This square key switches a desk speaker on, and must work even when a finger lands on its corner. Its axis runs front to back, 16.1 mm left of the body's midplane and 38.4 above the desk, through a hole 9.0 square in a barrel-shaped chest of 34.5 radius at 24.5 up with flanks of radius 60; a collar gives a stop face 23.8 ahead of the body's axis, but only on the half nearer the midplane, since the chest's wall fills the other half. Two ribs, 2.5 above and below the key's axis, offer guide faces 10.6 from the midplane and end 18.6 ahead; the switch's plunger stands 22.7 ahead when free, and the key must hold it in by 0.5, to 22.2, against tolerances and buzzing, which leaves 0.8 to travel at 1.6 N; a circuit board lies 17.7 ahead, and 100,000 keys are made a year.

With a stop on one half only, the key tends to tip, so guidance decides the shape. It is moulded in ABS, parted at its rim.

The shank is 8.6 square with 0.2 of play a side. A flange 1.0 wide and 1.0 thick runs round the half nearer the midplane and meets the stop. From the same side a tongue 7.0 high reaches 3.4 back. When a finger presses the outer corner, the tongue swings against the two ribs and the key still moves straight. Fully pressed, the tongue ends 0.9 short of the board.

The stem, 2.4 across, stands 0.6 beyond the rim, so it reaches the plunger first. The face follows the chest and stands 0.8 proud, the same as the travel. A pocket 5.2 wide and 0.3 deep in the face runs out at the top. Behind it the key is hollow, with walls of about 1.2, to keep sinks out of the face. A solid stem would spoil this: it would be 2.5 thick where it meets the face, which is only 1.3 thick under the pocket, so a sink would show there. The stem is therefore a cross of two ribs, 0.7 thick at the tip and, with draft, 0.8 at the face, about 0.6 of the face's own thickness.

The model, in FreeCAD:

```python
"""Power key. x = 0 and z = 0 lie on the key's own axis, y = 0 on the body's axis; the face looks along -y, and the midplane lies toward -x."""

import math
import FreeCAD as App
import Part
from FreeCAD import Vector

FAR = 80  # beyond every shell
WALL = 2.0
RIB_DRAFT = 0.6  # on ribs, bosses, bores and level faces
BELLY_R = 34.5
BELLY_Z = 24.5
FLANK_R = 60.0
KEY_PROUD = 0.8
KEY_TRAVEL = 0.8
POWER_AT, POWER_SIZE, POWER_CORNER, POWER_POCKET = (16.1, 38.4), 8.6, 1.3, (5.2, 7.2, 0.3)  # the pocket runs out at the top
KEY_FLANGE = 1.0
KEY_WALL = 1.1
STEM_D = 2.4
STEM_RIB = 0.7  # at the stem's tip; draft brings it to 0.8 at the face
POWER_RELIEF = 0.6
POWER_TONGUE = (7.0, 3.4)
SWITCH_HIGH = 5.0
SWITCH_TRAVEL = 1.3
SWITCH_PRELOAD = SWITCH_TRAVEL - KEY_TRAVEL  # takes up the tolerances, and keeps the keys from buzzing
BOARD_T = 1.2
KEY_BOARD_Y = -16.5
KEY_TOP_Y = KEY_BOARD_Y - BOARD_T
STEM_Y = KEY_TOP_Y - SWITCH_HIGH + SWITCH_PRELOAD
POWER_RIM_Y = STEM_Y - POWER_RELIEF


def drafted(outline, y0, y1, grow=0.0, draft=RIB_DRAFT):
    """outline(grow) at y0, widening by the draft toward y1."""
    more = abs(y1 - y0) * math.tan(math.radians(draft))
    return Part.makeLoft([outline(grow, y0), outline(grow + more, y1)], True, True)


def oblong(at, wide, high, corner=0.0):
    """The outline of a rib, window or pad, for drafted()."""
    def outline(grow, y):
        x, z = at
        w, h = wide / 2 + grow, high / 2 + grow
        if not corner:
            return Part.makePolygon([Vector(x + i * w, y, z + k * h)
                                     for i, k in ((1, 1), (-1, 1), (-1, -1), (1, -1), (1, 1))])
        r = corner + grow
        points = []
        for i, k, start in ((1, 1, 0), (-1, 1, 90), (-1, -1, 180), (1, -1, 270)):
            for angle in (start, start + 45, start + 90):
                a = math.radians(angle)
                points.append(Vector(x + i * (w - r) + r * math.cos(a), y, z + k * (h - r) + r * math.sin(a)))
        edges = []
        for n in range(0, 12, 3):
            edges.append(Part.Arc(*points[n:n + 3]).toShape())
            edges.append(Part.LineSegment(points[n + 2], points[(n + 3) % 12]).toShape())
        return Part.Wire(edges)
    return outline


def flank(z, inset=0.0):
    """The barrel's radius and height at z."""
    return BELLY_R - FLANK_R + math.sqrt((FLANK_R - inset) ** 2 - (z - BELLY_Z) ** 2), z


def barrel(inset):
    low, belly, top = [Vector(0, *flank(z, inset)) for z in (-2, BELLY_Z, 60)]
    arc = Part.Arc(low, belly, top).toShape()
    lines = Part.makePolygon([top, Vector(0, 0, 60), Vector(0, 0, -2), low])
    profile = Part.Face(Part.Wire([arc] + lines.Edges))
    return profile.revolve(Vector(0, 0, 0), Vector(0, 0, 1), 360)


def chest(inset):
    """The body's skin, or one so far inside it, about the power key's axis."""
    return barrel(inset).translated(Vector(-POWER_AT[0], 0, -POWER_AT[1]))


square = oblong((0, 0), POWER_SIZE, POWER_SIZE, POWER_CORNER)
part = drafted(square, -BELLY_R - 2, POWER_RIM_Y, -0.08).common(chest(-KEY_PROUD))
face = min(part.Faces, key=lambda f: f.CenterOfMass.y)
part = part.makeFillet(0.3, face.Edges)

wide, high, deep = POWER_POCKET
pocket = drafted(oblong((0, POWER_SIZE / 2), wide, 2 * high, 0.6), STEM_Y, -BELLY_R - 2)
part = part.cut(pocket.cut(chest(deep - KEY_PROUD)))

# flange round the inner half, tongue, core and stem
flange = Part.Face(square(KEY_FLANGE, POWER_RIM_Y)).extrude(Vector(0, -KEY_FLANGE, 0))
flange = flange.common(Part.makeBox(FAR, FAR, FAR, Vector(-FAR, -FAR, -FAR / 2)))
part = part.fuse(flange)
tongue = oblong((0.55 - POWER_SIZE / 2 - KEY_FLANGE, 0), 1.0, POWER_TONGUE[0])
part = part.fuse(drafted(tongue, POWER_RIM_Y + POWER_TONGUE[1], POWER_RIM_Y)).removeSplitter()
hollow = drafted(square, POWER_RIM_Y, -BELLY_R, -KEY_WALL, -RIB_DRAFT)
part = part.cut(hollow.common(chest(WALL - 0.4 - KEY_PROUD)))
for wide, high in ((STEM_D, STEM_RIB), (STEM_RIB, STEM_D)):  # the stem is a cross, which leaves no sink in the face
    part = part.fuse(drafted(oblong((0, 0), wide, high), STEM_Y, -BELLY_R).common(chest(0.2)))

result = part.removeSplitter()
Part.show(result)
```
